Inside each mast post of a pallet stacker stands a slim lift cylinder. Its foot carries the weight; near its top, an ear must be screwed to the post so that the barrel stays upright.

Seen from above, x counts rearward from the post's open front and y from the truck's middle:
- post's inner faces: rear web at x = 95, outer flange at y = 375; steel, 5 thick;
- barrel: 50 in diameter, centred on (49, 322);
- ear: 8 thick, over a 1.6 washer, with an M8 x 20 screw from above at (77, 350).

The side load is small: 11.5 kN acting 1 mm off line, with the ear 1,330 above the foot, gives about 10 N. The cylinder is fitted through the open front and may be changed in service. Two per truck, 2,000 a year.

The screw sits in the corner between web and flange, so a small block welded to both faces holds it with no bracket. It measures 26 x 35 and is laser-cut from S355 plate, like the post it joins.

The thread decides the thickness. The screw reaches 20 - 8 - 1.6 = 10.4 below the washer, so 12 mm takes all of it, and the hole is tapped through.

The free corner points at the barrel. Left sharp at (69, 340), it would stand 1.9 off; a radius of 3 opens this to 3.1. There are still 4 mm of metal between the hole and the nearest edge, enough for so small a side load.

Being flat with a through thread, the block can be turned over for the other post. It is tapped while loose, and the thread then locates it in the welding jig.

The model, in FreeCAD:

```python
"""Cylinder pad."""

import FreeCAD as App
import Part
from FreeCAD import Vector

HALF_WIDTH = 380
POST_D = 100
POST_T = 5
WEB_X, FLANGE_Y = POST_D - POST_T, HALF_WIDTH - POST_T  # inside of a post, which is open toward the forks
RAIL_D = 92
TRACK_X = WEB_X - RAIL_D / 2
CHEEK_Y = 284
CHAIN_R = 38
RAM_Y = CHEEK_Y + CHAIN_R
EAR_OFFSET = 28
EAR_PAD_T = 12

x, y = TRACK_X + EAR_OFFSET, RAM_Y + EAR_OFFSET
pad = Part.makeBox(WEB_X - (x - 8), FLANGE_Y - (y - 10), EAR_PAD_T, Vector(x - 8, y - 10, 0))
corner = Vector(x - 8, y - 10, EAR_PAD_T / 2)
pad = pad.makeFillet(3, [e for e in pad.Edges if e.CenterOfMass.distanceToPoint(corner) < 0.01])
pad = pad.cut(Part.makeCylinder(4, EAR_PAD_T, Vector(x, y, 0)))

result = pad
Part.show(result)
```
